- Inner half of a humanoid's left thigh. It carries the knee's drive and the inner end of the knee axle.
- Datum: hip pitch axis at the leg's middle plane; x outboard, y back, z up. Places are (y, z).
- Knee drive: seats at x = 4 on (0, −130), output outboard, case 120 mm inboard. Its 96 mm bearing stands 3 mm proud. Six M4 and two 4 mm dowels on a 112 circle, the dowels at (−28, −81.5) and (28, −178.5), midway between screws.
- Outer thigh half: meets at x = 12.5, with M6 at (−56, −83), (53, −66), (34, −194), (6, −250) and 5 mm dowels at (55.5, −97), (20, −222).
- Axle: 20 mm journal on (0, −345), ending at x = −38.5, held by an M8 screw. The shin's hub turns outboard of x = −30. Its tapered roller bearing, 20 × 42 × 15, ends there too, and its inner ring bears on this part.
- A hip drive, 120 mm in diameter, lies at (0, 0) and passes the plane of the knee drive's seat.
- M3 threads in the front face, y = −50, at (x, z): (6, −274) and (−38, −222) for the thigh's cover, (−17, −222) and (1, −222) for cable clips. In the inner face, x = −44: (−12, −356) and (0, −328) for the knee's cap.
- Loads: 160 N m and 7.3 kN along the thigh at x = 36, on the drive; about 1.8 kN on this axle end.
- 40 a year.

The drive's seat and the axle's end lie in different planes, about 43 mm apart. The frame has to step inward between them without twisting under the rod's 7.3 kN.

- **Top:** a plate 8.5 mm thick, from x = 4 to 12.5, with the drive's seat. Its upper edge passes almost 5 mm below the hip drive.
- **Middle:** from z = −205 to −285 the frame is a box, open inward. Front, top and bottom walls are 5 mm thick, which is stiffer than a bent plate and lighter than a solid block.
- **Bottom:** a cheek 13 mm thick, from x = −44 to −31, with a 1 mm boss facing the hub.

All of it is milled from one piece of 7075-T6, so the seat and the axle's bore stay true to each other. The bore is 20 mm and 9 deep, which leaves 0.5 mm beyond the journal for a shim. The dowel holes are 5.02 mm, so the two thigh halves slide together and still line up.

The part in OpenSCAD (millimetres):

```openscad
// Left knee frame.
// The inner half of the thigh: it holds the knee actuator, and steps inward to the knee's inner cheek.

$fn = 96;
fine = 240;  // facets of the large radii
eps = 0.05;

THIGH = 345;
PLAY = 0.05;  // goes on the holes for a drive's dowels, and twice on the bore for its main bearing
LEAD_IN = 0.4;
PUSH_FIT = 0.01;  // goes twice on the holes for the dowels between the thigh's halves

// Clearance holes: ISO 273, medium
CLEARANCE_M4 = 4.5;
CLEARANCE_M6 = 6.6;
CLEARANCE_M8 = 9;
COUNTERBORE_M4 = 7.8;
PITCH_M3 = 0.5;

// The large actuator
case = 120;  // outside diameter
count = 6;  // screws in the case's circle
case_circle = 112;
case_screw = 4;
case_dowel = 4;
main_bearing = 96;  // outside diameter
mount = 8.5;  // thickness of the link's ring
pilot = 3;  // the main bearing stands so far out of the case, and centres it
window = main_bearing - 4;  // bore of the lip at the main bearing's outer ring

CORNER = 6.5;
KNEE_DRIVE_X = 4;
KNEE_DRIVE_Z = -130;
KNEE_DRIVE_TURN = 210;
THIGH_SPLIT = KNEE_DRIVE_X + mount;
THIGH_POSTS = [[-56, -83], [53, -66], [34, -194], [6, -250]];
THIGH_DOWEL = 5;
THIGH_DOWELS = [[55.5, -97], [20, -222]];  // they keep the axle's two seats in line
THIGH_BLOCK = -50;
THIGH_FRONT_SPOTS = [[6, -274], [-38, -222]];  // x, z
THIGH_CLIPS = [[-17, -222], [1, -222]];  // x, z
KNEE_HUB = 30;
KNEE_CHEEK = -44;
KNEE_AXLE = 25;
KNEE_BEARING = 20;  // bore
AXLE_SEAT = 8.5;
KNEE_SHIM = 0.5;  // the shim is chosen so that the tapered rollers run without play
KNEE_CAP_HOLES = [[-12, -11], [0, 17]];

block_top = -205;
block_foot = -285;
cheek = -KNEE_HUB - 1;

// A plane across x; its sketch axes are y and z.
module side_plane(x) {
    translate([x, 0, 0]) rotate([90, 0, 90]) children();
}

// The outline of a belt laid round circles [u, v, radius].
module lozenge(circles) {
    hull()
        for (c = circles)
            translate([c[0], c[1]]) circle(c[2], $fn = fine);
}

// Holes that go up from the plane.
module drill(places, diameter, depth) {
    for (p = places)
        translate([p[0], p[1], -eps])
            cylinder(d = diameter, h = depth + eps, $fn = diameter > 60 ? fine : $fn);
}

// A blind M3 thread for a cover, with the tap drill's hole three pitches deeper.
module cover_thread() {
    drill([[0, 0]], 3, 6.5);
    drill([[0, 0]], 3 - PITCH_M3, 6.5 + 3 * PITCH_M3);
}

// Chamfers the mouth of a bore that goes in from the plane.
module lead_in(diameter) {
    translate([0, 0, -eps])
        cylinder(r1 = diameter / 2 + LEAD_IN + eps, r2 = diameter / 2 - LEAD_IN, h = 2 * LEAD_IN + eps, $fn = fine);
}

function bolt_circle(diameter, count, start = 0) =
    [for (k = [0 : count - 1]) diameter / 2 * [cos(start + 360 * k / count), sin(start + 360 * k / count)]];

// The window, the main bearing's pilot, the screw circle and the dowel holes for an actuator that seats on the plane.
module case_mount() {
    case_holes = bolt_circle(case_circle, count);
    drill([[0, 0]], window, mount + eps);
    drill([[0, 0]], main_bearing + 2 * PLAY, pilot);
    lead_in(main_bearing + 2 * PLAY);
    drill(case_holes, CLEARANCE_M4, mount + eps);
    translate([0, 0, mount]) mirror([0, 0, 1])
        drill(case_holes, COUNTERBORE_M4, case_screw);
    drill(bolt_circle(case_circle, 2, 90), case_dowel + PLAY, mount + eps);
}

// The lower end leans forward, so that the calf can fold in behind it.
module knee_end() {
    lozenge([[THIGH_BLOCK + 27, -300, 27], [0, -THIGH, 21]]);
}

module plate() {
    lozenge([
        [-56, -83, 8], [-2, KNEE_DRIVE_Z, 62], [THIGH_BLOCK + 10, block_top, 10],
        [34, -194, 8], [1, KNEE_DRIVE_Z, 62], [53, -66, 9]
    ]);
}

module block() {
    lozenge([[THIGH_BLOCK + 10, block_top, 10], [THIGH_BLOCK + 27, -300, 27], [34, -194, 8]]);
}

// The whole outline, with round inside corners.
module profile() {
    offset(r = -20, $fn = fine) offset(r = 20, $fn = fine) {
        plate();
        block();
        knee_end();
    }
}

module pocket() {
    offset(r = CORNER) offset(delta = -CORNER)
        polygon([
            [-45, block_top - 5], [-45, block_foot + 5],
            [8, block_foot + 5], [32, block_top - 5]
        ]);
}

module body() {
    difference() {
        side_plane(KNEE_CHEEK) linear_extrude(THIGH_SPLIT - KNEE_CHEEK) profile();
        translate([KNEE_DRIVE_X - 60, -80, block_top]) cube([60, 160, -block_top]);
        translate([cheek, -80, -400]) cube([60, 160, 400 + block_foot]);
    }
    side_plane(cheek - eps) translate([0, -THIGH]) cylinder(d = KNEE_AXLE, h = 1 + eps);
}

module left_knee_frame() {
    difference() {
        body();
        side_plane(KNEE_DRIVE_X - 60) linear_extrude(60) pocket();
        side_plane(KNEE_DRIVE_X) {
            drill([[0, 0]], case + 8, mount + eps);
            translate([0, KNEE_DRIVE_Z]) rotate(KNEE_DRIVE_TURN) case_mount();
            drill(THIGH_POSTS, CLEARANCE_M6, mount + eps);
            drill(THIGH_DOWELS, THIGH_DOWEL + 2 * PUSH_FIT, mount + eps);
        }
        side_plane(-KNEE_HUB) mirror([0, 0, 1])
            drill([[0, -THIGH]], KNEE_BEARING, AXLE_SEAT + KNEE_SHIM);
        side_plane(KNEE_CHEEK) {
            drill([[0, -THIGH]], CLEARANCE_M8, 10);
            for (p = KNEE_CAP_HOLES)
                translate([p[0], p[1] - THIGH]) cover_thread();
        }
        for (p = concat(THIGH_FRONT_SPOTS, THIGH_CLIPS))
            translate([p[0], THIGH_BLOCK, p[1]]) rotate([-90, 0, 0]) cover_thread();
    }
}

left_knee_frame();
```
